A forearm cuff carries five guide tubes in which air-driven plugs slide. They need a bridge over them that keeps clothing and fingers off the moving screw heads.

Datum: x along the forearm from the wrist axis, angles round the forearm axis from the back of the arm toward the thumb.
- Tube axes at x = -93: 51 mm from the forearm axis, at 55, 34, 14, -7 and -28°. At x = -53: 44 to 47 mm, at 45, 27, 9, -9 and -27°.
- Tubes and screw heads reach 8 mm from these axes. The heads travel between about x = -87 and -59.
- The cuff is an oval of about 80 x 89 mm at x = -93 and 72 x 84 mm at x = -53.
- It has M2.5 threads at x = -70, at 88° and -68°.
- Two other screw heads stand 3.4 mm above the cuff at x = -58, at 65° and -47°.
- No working load, only knocks. Wiped with disinfectant.
- 25 a year.

The bridge has to follow five axes that converge and sink toward the wrist, so its section changes all along. At 25 a year that suits powder-printed PA12, standing on its edge, with no mould.

It runs from x = -93 to -53. The arch passes 9.4 mm outside the tube axes, measured square to the forearm. The tubes slope, and the arch draws in over the outer two, so at least 1.1 mm is left over the widest part of the tubes. Printed parts of this size scatter by about 0.3 mm each, 0.6 mm for the two, so the arch stays clear of the tubes and of the moving screw heads. At 8.4 mm only 0.2 to 0.3 mm would be left, and it could rub on both. The price is an arm that is 1 mm bulkier. With knocks as the only load, a 1.6 mm wall is enough.

Beside the outer tubes the arch turns into flat flanks, blended with 7 mm inside, and these pass over the two other screw heads. Each flank ends in a flange that follows the cuff with 0.05 mm of clearance and thins to little more than 1 mm at its edge. The flanges reach 93° and -72°, past the threads. Round feet 7 mm across and 2 mm high give the M2.5 screws a flat seat, with 2.9 mm holes.

The model, in FreeCAD:

```python
"""Band."""

import math
import FreeCAD as App
import Part
from FreeCAD import Vector

SEAT_GAP = 0.05  # between printed faces that lie on one another
CUFF_ROWS = [(-248, -48, -48, 48, 0, 2), (-215, -51, -51, 51, 0, 2), (-183, -52, -53, 53, 0, 2),
             (-150, -48, -51, 51, 0, 2), (-118, -43, -47, 47, 0, 2), (-85, -39, -44, 44, 0, 2),
             (-53, -36, -42, 42, 0, 2), (-20, -35, -42, 42, 0, 2), (12, -37, -44, 44, 0, 2)]
CUFF_BOSS_D = 7
DIGITS = ("little", "ring", "middle", "index", "thumb")  # one for each tube, from the largest angle down
BARREL_X, BARREL_R, BARREL_FIRST, BARREL_PITCH = -169, 63, 68, 24
NOSE_X, NOSE_RADII, NOSE_FIRST, NOSE_PITCH = -45, (46, 44, 43, 43, 44), 43, 17.5
BAND_X, BAND_T, BAND_ROOM, BAND_OVERHANG, BAND_BLEND = (-93, -53), 1.6, 9.4, 7, 7
BAND_FEET, BAND_SCREWS = (97, -76), [(-70, 88), (-70, -68)]


def polar(x, radius, angle):
    """A point round the forearm, at an angle from its back toward the thumb."""
    return Vector(x, -radius * math.cos(math.radians(angle)), radius * math.sin(math.radians(angle)))


def peg(place, d, z0, z1):
    """A cylinder along the normal of a place."""
    point, normal = place
    return Part.makeCylinder(d / 2, z1 - z0, point + normal * z0, normal)


def oval(row, grow):
    x, back, low, high, mid, fullness = row
    bulge = lambda v: math.copysign(abs(v) ** (2 / fullness), v) if abs(v) > 1e-9 else 0
    turns = [k * math.tau / 24 for k in range(24)]
    points = [Vector(x, mid + (mid - back + grow) * bulge(math.cos(t)),
                     (low + high) / 2 + ((high - low) / 2 + grow) * bulge(math.sin(t))) for t in turns]
    curve = Part.BSplineCurve()
    curve.interpolate(Points=points, PeriodicFlag=True, Parameters=[float(k) for k in range(len(points) + 1)])
    return Part.Wire([curve.toShape()])


def skin(grow=0):
    """The full body that the cuff is cut from, grown by so much."""
    return Part.makeLoft([oval(row, grow) for row in CUFF_ROWS], True, False, False, 8)


CUFF = skin()


def on_cuff(x, angle):
    """The place where a ray toward the axis first meets the cuff: the point and the outward normal there."""
    outside = Part.makeLine(polar(x, 100, angle), Vector(x, 0, 0)).cut(CUFF)
    point = polar(x, 100 - outside.Length, angle)
    vertex = Part.Vertex(point)
    face = min(CUFF.Faces, key=lambda f: f.distToShape(vertex)[0])
    normal = face.normalAt(*face.Surface.parameter(point))
    return point, normal if normal.dot(polar(0, 1, angle)) > 0 else normal * -1


def sector(x, angles):
    """A wedge round the forearm between two x. It meets its two angles 100 mm out; at the cuff it is narrower, here by 8 degrees a side."""
    rim = [polar(x[0], 100, angles[0] + (angles[1] - angles[0]) * k / 4) for k in range(5)]
    tip = polar(x[0], 10, sum(angles) / 2)
    return Part.Face(Part.makePolygon([tip, *rim, tip])).extrude(Vector(x[1] - x[0], 0, 0))


BARREL_ANGLES = [BARREL_FIRST - k * BARREL_PITCH for k in range(len(DIGITS))]
NOSE_ANGLES = [NOSE_FIRST - k * NOSE_PITCH for k in range(len(DIGITS))]


def muscle_point(k, x):
    """The point at x on the axis of a tube."""
    mouth, nose = polar(BARREL_X, BARREL_R, BARREL_ANGLES[k]), polar(NOSE_X, NOSE_RADII[k], NOSE_ANGLES[k])
    return mouth + (nose - mouth) * ((x - BARREL_X) / (NOSE_X - BARREL_X))


BAND_SEATS = [on_cuff(*at) for at in BAND_SCREWS]
FOOT_T = 2


def screw_feet(seats):
    """Round feet of one height, and the holes and spot faces in them."""
    feet = [peg(seat, CUFF_BOSS_D, -1, FOOT_T) for seat in seats]
    return feet, [cut for seat in seats for cut in (peg(seat, 2.9, -2, FOOT_T + 1), peg(seat, 5.4, FOOT_T, FOOT_T + 6))]


def inward(point, along):
    """The unit normal of a line or curve at a point, toward the axis of the forearm."""
    to_axis = Vector(0, -point.y, -point.z)
    along = Vector(along).normalize()
    return (to_axis - along * to_axis.dot(along)).normalize()


def blend(curve, end, foot, radius):
    """The arc between an end of the arch and its flank: the arch's parameter there, the arc and its point on the flank."""
    corner = curve.value(end)
    flank_in = inward(corner, foot - corner)
    near, far = end, (curve.FirstParameter + curve.LastParameter) / 2
    for _ in range(60):
        t = (near + far) / 2
        point, tangent = curve.getD1(t)
        arch_in = inward(point, tangent)
        centre = point + arch_in * radius
        if (centre - corner).dot(flank_in) < radius:
            near = t
        else:
            far = t
    touch = centre - flank_in * radius
    middle = centre - (arch_in + flank_in).normalize() * radius
    return t, Part.Arc(point, middle, touch).toShape(), touch


def band_section(x, grow):
    """An arch over the five guide bores, blended into a flat flank down to each foot."""
    axes = [muscle_point(k, x) for k in range(len(DIGITS))]
    tops = [(math.hypot(p.y, p.z) + BAND_ROOM + grow, math.degrees(math.atan2(p.z, -p.y))) for p in axes]
    over = BAND_OVERHANG + grow / 2
    arch = [polar(x, *top) for top in [(tops[0][0], tops[0][1] + over), *tops[1:-1], (tops[-1][0], tops[-1][1] - over)]]
    angles = [foot - math.copysign(12 - 5 * grow, foot) for foot in BAND_FEET]
    feet = [on_cuff(x, angle)[0] + polar(0, grow - 0.5, angle) for angle in angles]
    curve = Part.BSplineCurve()
    curve.interpolate(arch)
    first, first_arc, first_touch = blend(curve, curve.FirstParameter, feet[0], BAND_BLEND + grow)
    last, last_arc, last_touch = blend(curve, curve.LastParameter, feet[1], BAND_BLEND + grow)
    flanks = [last_touch, feet[1], Vector(x, 0, 0), feet[0], first_touch]
    lines = [Part.makeLine(a, b) for a, b in zip(flanks, flanks[1:])]
    return Part.Wire([curve.toShape(first, last), last_arc, *lines, first_arc])


feet, holes = screw_feet(BAND_SEATS)
band = skin(BAND_T).common(sector(BAND_X, BAND_FEET[::-1]))
band = band.fuse(Part.makeLoft([band_section(x, BAND_T) for x in BAND_X], True, True))
band = band.fuse(feet).removeSplitter()
band = band.cut(Part.makeLoft([band_section(x, 0) for x in (BAND_X[0] - 1, BAND_X[1] + 1)], True, True))
band = band.cut(skin(SEAT_GAP))
band = band.cut(holes)

result = band
Part.show(result)
```
